The rocker turns a connecting rod's push into the swing of one wing on a flapping robot. Datum: hinge axis at the height of the wing's spar, x along the spar.

- Hinge pin 3 mm. Two rockers share it, one for each wing, one below z = 0 and one above. Within 3.3 mm of the axis each has only the 7 mm on its own side of that plane, bearings included.
- Spar: carbon tube, 2 mm outside, along x at y = −2.74, its end at x = 5. Users pull it out and push it in by hand; in flight about 1 N pulls outward.
- Rod: its pin is 1.99 mm, at (5.73, −10.55). The eye is 5.4 mm across and lies within z = ±1.4.

The rod's force is 40 N, reversing at up to 20 Hz. Make 800 a year, light, without tooling.

A hub on one side, a fork and a long socket make an awkward shape to mill, and there is no mould money, so it is sintered in PA12 and its bores are reamed.

The 6 mm hub lies from 0.5 to 6.5 mm below spar level. The same part turned over fits above it, so one rocker serves both wings. Two flanged bronze bushes press into its 4 mm bore, one at each end, to resist the tilt from the offset.

The fork has a 3 mm gap and 1.3 mm cheeks, which hold the rod's pin over 1.1 mm each, inside the lead-ins, at 40 / (2 x 2 x 1.1) = 9 MPa. Ribs tie fork and hub to the socket.

The spar's 2.03 mm bore is 13.6 mm long. The full 480 N·mm presses the tube on it with about 8 MPa. Near the mouth, a 3.5 mm groove takes an O-ring of 1 mm cord, squeezed by a quarter. It holds about 7 N, enough for flight and easy by hand.

The part in CadQuery (millimetres):

```python
"""Rocker. Origin on the hinge, level with the spar, which points along x. The upper rocker is the lower one turned over."""

import math
import cadquery as cq

SMALL_LEAD = 0.2
WALL = 1.2
PRESS_D = 1.97
RUN_D = 2.03
HINGE_BUSH = dict(d=4.06, seat=4, bore=3.04, flange=5)
ARM = 12
ARM_ANGLE = 61.5
EYE_D = 4.4
ROCKER_HUB_D, ROCKER_HUB_Z, SOCKET_D, SOCKET_X, SPAR_START = 6, (-6.5, -0.5), 4.2, (3.5, 21), 5
FORK_H, FORK_GAP, FORK_ROOT, GUSSET_X, GUSSET_T = 5.6, 3, 7.4, 16, 1.6
RING_X = 19.3
RING_GROOVE = (1.4, 3.5)
RING_MOUTH, RING_COLLAR = 2.6, 5.2
FOAM_T = 0.5
SPAR_SLEEVE_R = 1.05
ROOT_EDGE = 1.8
ROOT_CHORD = 150
BILLOW = [
    (92, -149, 0), (87, -150, 0), (78, -150.5, 3), (69.5, -148, 8.5), (63.5, -144, 15), (57.5, -139.5, 21), (50.5, -135.5, 25.5),
    (42.5, -133, 28), (34.5, -131, 29), (27.5, -130.5, 28), (21, -131, 25.5), (16, -134, 21.5), (0, -ROOT_CHORD, 0),
]


def polar(start, length, angle):
    return start[0] + length * math.cos(math.radians(angle)), start[1] + length * math.sin(math.radians(angle))


def heading(a, b):
    return math.degrees(math.atan2(b[1] - a[1], b[0] - a[0]))


WRIST = polar((0, 0), ARM, -ARM_ANGLE)
ROOT_ANGLE = heading((0, 0), BILLOW[-2][::2])
SHEET_OFFSET = polar((0, 0), ROOT_EDGE, ROOT_ANGLE)[1]
SPAR_OFFSET = SHEET_OFFSET + FOAM_T / 2 + SPAR_SLEEVE_R


def across_spar(x):
    """A workplane square to the spar, centred on it."""
    return cq.Workplane("YZ", origin=(x, -SPAR_OFFSET, 0))


def bore(d, z0, z1, at=(0, 0), lead=SMALL_LEAD):
    """An upright hole with a lead-in at both mouths."""
    r = d / 2
    return (
        cq.Workplane("XZ", origin=(*at, 0))
        .polyline([(0, z0), (r + lead, z0), (r, z0 + lead), (r, z1 - lead), (r + lead, z1), (0, z1)])
        .close()
        .revolve(360, (0, 0), (0, 1))
    )


def bar(a, b, width, z0, z1):
    """An upright rib with round ends from a to b."""
    return (
        cq.Workplane("XY", origin=((a[0] + b[0]) / 2, (a[1] + b[1]) / 2, z0))
        .slot2D(math.dist(a, b) + width, width, heading(a, b))
        .extrude(z1 - z0)
    )


def web(a, b, levels_a, levels_b, thick=WALL):
    """An upright wall from a to b, whose lower and upper edges may slope."""
    along = cq.Vector(b[0] - a[0], b[1] - a[1], 0)
    return (
        cq.Workplane(cq.Plane((*a, 0), along, along.cross(cq.Vector(0, 0, 1))))
        .polyline([(0, levels_a[0]), (along.Length, levels_b[0]), (along.Length, levels_b[1]), (0, levels_a[1])])
        .close()
        .extrude(thick / 2, both=True)
    )


socket = across_spar(SOCKET_X[0]).rect(SOCKET_D, SOCKET_D).extrude(SOCKET_X[1] - SOCKET_X[0]).edges("|X").fillet(1.2)
hub = cq.Workplane("XY", origin=(0, 0, ROCKER_HUB_Z[0])).circle(ROCKER_HUB_D / 2).extrude(ROCKER_HUB_Z[1] - ROCKER_HUB_Z[0])
gusset = web((0, -WALL), (GUSSET_X, -SPAR_OFFSET), ROCKER_HUB_Z, (-SOCKET_D / 2 + 0.2, ROCKER_HUB_Z[1]), GUSSET_T)
collar = across_spar(RING_X).circle(RING_COLLAR / 2).extrude(SOCKET_X[1] - RING_X, both=True)

# brace from the arm to the socket
brace = (
    cq.Workplane("XY")
    .polyline([
        (WRIST[0], -SPAR_OFFSET), (WRIST[0], -FORK_ROOT), (WRIST[0] + EYE_D / 2, -FORK_ROOT), (SOCKET_X[1] - 1, -SPAR_OFFSET - 1),
    ])
    .close()
    .extrude(GUSSET_T / 2, both=True)
)

rocker = (
    socket.union(hub)
    .union(gusset)
    .union(collar)
    .union(bar((WRIST[0] + 1, -SPAR_OFFSET - 0.4), WRIST, EYE_D, -FORK_H / 2, FORK_H / 2))
    .union(bar((0, 0), WRIST, EYE_D - 1, -FORK_H / 2, ROCKER_HUB_Z[1]))
    .union(brace)
    .cut(cq.Workplane("XY", origin=(0, -FORK_ROOT - ARM / 2, 0)).box(2 * ARM, ARM, FORK_GAP))
    .cut(bore(HINGE_BUSH["seat"], *ROCKER_HUB_Z))
    .cut(bore(PRESS_D, -FORK_H / 2, FORK_H / 2, WRIST))
)

# The spar's socket: a mouth through which the O-ring is squeezed, its groove, and the reamed bore
width, groove_d = RING_GROOVE
rocker = (
    rocker.copyWorkplane(across_spar(SOCKET_X[1]))
    .cskHole(RING_MOUTH, RING_MOUTH + 2 * SMALL_LEAD, 90, SOCKET_X[1] - RING_X)
    .cut(across_spar(RING_X).circle(groove_d / 2).extrude(width / 2, both=True))
    .copyWorkplane(across_spar(RING_X - width / 2))
    .cskHole(RUN_D, RUN_D + 2 * SMALL_LEAD, 90, RING_X - width / 2 - SPAR_START)
)

result = rocker
```
